- Links a crank to a rocker arm that swings a toy dog's hind legs between lying and standing.
- Datum: the crank pin's axis with the dog lying, and the crank gear's outer face as height 0.
- Crank pin: 4.2 mm across, 6 mm from its gear's centre, turning at 25 rpm.
- Rocker arm: a 4.4 mm eye, 14.92 mm behind and 9.61 mm above the crank pin. The arm lies from 2.9 to 4.7 mm high and must not come off.
- Another rod runs on the same crank pin, from 2.3 mm up.
- When a leg is forced, a clutch slips and the arm drops by 1.1 mm, toward the gear. The arm's shaft has 0.3 mm of end play each way.
- Load: up to 20 N, push or pull, at the moment of slip.
- Greased, indoors. 100,000 a year.

The two pins lie √(14.92² + 9.61²) = 17.75 mm apart, which fixes the length. Height is the tight dimension. When the clutch slips, the arm's underside comes down to 2.9 - 1.1 = 1.8 mm over the gear, so the rod is 1.8 mm thick and uses all of it. It runs 0.3 mm clear of the gear, and the falling arm presses it down on the gear's face. If the mouldings come out a little thick, the arm's shaft gives way by up to 0.3 mm, and the clutch still slips.

One end is a 7 mm eye with a 4.4 mm hole for the crank pin. The other carries its own 4.2 mm pin, which stands 2.8 mm above the rod and reaches through the arm. A 1.65 mm hole runs down it for a 2 mm washer-head screw that keeps the arm on.

The arm pulls 2.6 mm above the rod's middle, so the 3.6 mm wide bar also bends: 20 × 2.6 / (3.6 × 1.8² / 6) = 27 MPa, plus 3 MPa of direct load. Acetal yields at about 60 MPa and makes a good bearing, so rod and pin are one moulding.

The part in build123d (millimetres):

```python
"""Hip rod. Its pin turns in the hip rocker.

The origin is on the crank pin's axis at the rod's underside, 0.3 mm above the crank gear's outer face; x runs to the rod's own pin, z away from the gear.
"""

import math
from build123d import *

def sin(degrees):
    return math.sin(math.radians(degrees))


def cos(degrees):
    return math.cos(math.radians(degrees))


def tan(degrees):
    return math.tan(math.radians(degrees))


def polar(start, length, degrees):
    return start[0] + length * cos(degrees), start[1] + length * sin(degrees)


def bearing(a, b):
    return math.degrees(math.atan2(b[1] - a[1], b[0] - a[0]))


DRAFT = 0.75
PLAY = 0.2  # between mouldings that move
LINK_PILOT_D = 1.65
SPINE = 55
SHOULDER, HIP = (0, 0), (SPINE, 0)
MODULE = 0.5
PINION = 8
WHEEL_GEAR = 32
CRANK_GEAR = 48
STAGE = MODULE * (PINION + WHEEL_GEAR) / 2
CASE_CROWN = (17.5, 12)
CASE_IDLER = polar(CASE_CROWN, STAGE, 246)
CASE_FINAL = polar(CASE_IDLER, STAGE, 314)
CRANK_AXIS = polar(CASE_FINAL, MODULE * (PINION + CRANK_GEAR) / 2, 38)
CRANK_R, SHOULDER_ARM, HIP_ARM, SHOULDER_ARM_TURN, HIP_ARM_TURN = 6, 14, 17.5, 276.5, 142
HIP_ROD_Z = 12.4
LINK_TOP = 16.4
ROD_T = 1.8
HIP_ARM_RISE = 0.6  # the hip rocker's arm lies this much higher than the other rod, which gives it room over this one when its clutch slips
LINK_PIN_D = 4.2
ROD_EYE_D = 7
ROD_W = 3.6
SHOULDER_PIN, HIP_PIN = polar(SHOULDER, SHOULDER_ARM, SHOULDER_ARM_TURN), polar(HIP, HIP_ARM, HIP_ARM_TURN)
CRANK_TURN = bearing(CRANK_AXIS, SHOULDER_PIN)
CRANK_PIN = polar(CRANK_AXIS, CRANK_R, CRANK_TURN)


def peg(place, root, tip, d, draft=DRAFT):
    """A boss, pin or hole along z that is d across at its tip and widens to its root."""
    height, base = abs(tip - root), Plane((*place, root), z_dir=(0, 0, tip - root))
    return Solid.make_cone(d / 2 + height * tan(draft), d / 2, height, base) if draft else Solid.make_cylinder(d / 2, height, base)


def bore(place, z0, z1, d):
    return peg(place, z0, z1, d, 0)


length = math.dist(CRANK_PIN, HIP_PIN)
pinned = True

with BuildPart() as link:
    with BuildSketch():
        with Locations((0, 0), (length, 0)):
            Circle(ROD_EYE_D / 2)
        Rectangle(length, ROD_W, align=(Align.MIN, Align.CENTER))
    extrude(amount=ROD_T)
    if pinned:
        add(bore((length, 0), 0, LINK_TOP + HIP_ARM_RISE - HIP_ROD_Z, LINK_PIN_D))
    add([bore((0, 0), 0, 5, LINK_PIN_D + PLAY), bore((length, 0), 0, 5, LINK_PILOT_D if pinned else LINK_PIN_D + PLAY)], mode=Mode.SUBTRACT)

result = link.part
```
